The mouth of a fishing rod's butt tube needs protecting. The tube is of thin laminate, 23.2 mm outside and 20.2 mm in the bore, and the next tube wedges into it with up to 40 N each time the rod is opened, which tries to split the mouth. When the rod closes, the next tube's guide must come to rest on this part 1.8 mm ahead of the mouth. It lands on two metal feet, 35 degrees either side of the reel's direction, whose faces lie between 10.5 and 11.7 mm off the axis. The sleeve that carries these feet is 21.0 mm across and may dip inside. The sliding tube itself must never be scratched. Wet, gritty use; 50,000 a year.

The part is a hoop and a doorstep in one. A cup deep-drawn from 0.6 mm stainless 304 does both, with its bottom pierced to leave a lip.

The wall is the hoop: 13 mm long, with a 23.4 mm bore that leaves 0.1 mm a side for glue on the mouth. It resists the spreading where the laminate is weakest, at its free edge.

The lip turns inward ahead of the mouth and takes the feet. Its hole is 21.2 mm, so it stands 0.5 mm back from the tube's bore and doesn't rub the sliding tube. The 21.0 mm sleeve can still dip in while the feet catch on the edge. The inside corner radius is 1.2 mm, two thicknesses, for drawing. The mouth sits where that radius begins, which puts the lip's front 1.8 mm ahead of it.

A rounded bead runs along the reel's side, 1.5 mm proud.

The model, in FreeCAD:

```python
"""Collar. z = 0 is its rear edge and +z runs toward the rod's tip, so the tube's mouth lies at z = 11.2;
+x points to the reel's side."""

import FreeCAD as App
import Part
from FreeCAD import Vector

GLUE = 0.25  # room for glue, on the diameter
WALL = 1.4
MOUTH_PLY = 0.1  # an extra turn of cloth inside the tube's mouth, where the next tube wedges
BUTT_MOUTH_D = 23.2
SLEEVE_L = 13
SLEEVE_T = 0.6
CORNER = 2  # inside radius of a drawn cup, in thicknesses
LIP_CLEAR = 0.5  # a sleeve's lip stands back so far from the bore, and never touches the next section
BEAD_R, BEAD_H = 4, 1.5  # a bead along the collar, on the reel's side
MOUTH_BORE = BUTT_MOUTH_D - 2 * (WALL + MOUTH_PLY)
SLEEVE_BORE = round(BUTT_MOUTH_D + GLUE, 1)
LIP_HOLE = round(MOUTH_BORE + 2 * LIP_CLEAR, 1)


def round_top(shape, radius):
    """The upright cylinder with its top edge rounded."""
    middle = shape.BoundBox.Center.z
    return shape.makeFillet(radius, [e for e in shape.Edges if e.BoundBox.ZMin > middle])


def sleeve_form(skin):
    """The drawn cup's inside (skin 0) or outside (skin of one thickness)."""
    r, top, corner = SLEEVE_BORE / 2 + skin, SLEEVE_L - SLEEVE_T + skin, CORNER * SLEEVE_T + skin
    cup = round_top(Part.makeCylinder(r, top), corner)
    center = Vector(SLEEVE_BORE / 2 + BEAD_H - BEAD_R, 0, 0)
    bead = round_top(Part.makeCylinder(BEAD_R + skin, top, center), corner)
    bead.rotate(center, Vector(0, 0, 1), 180)  # keeps the bead's seam inside the cup
    return cup.fuse(bead).removeSplitter()


sleeve = (
    sleeve_form(SLEEVE_T)
    .cut(sleeve_form(0))
    .cut(Part.makeCylinder(LIP_HOLE / 2, SLEEVE_L))
    .removeSplitter()
)

result = sleeve
Part.show(result)
```
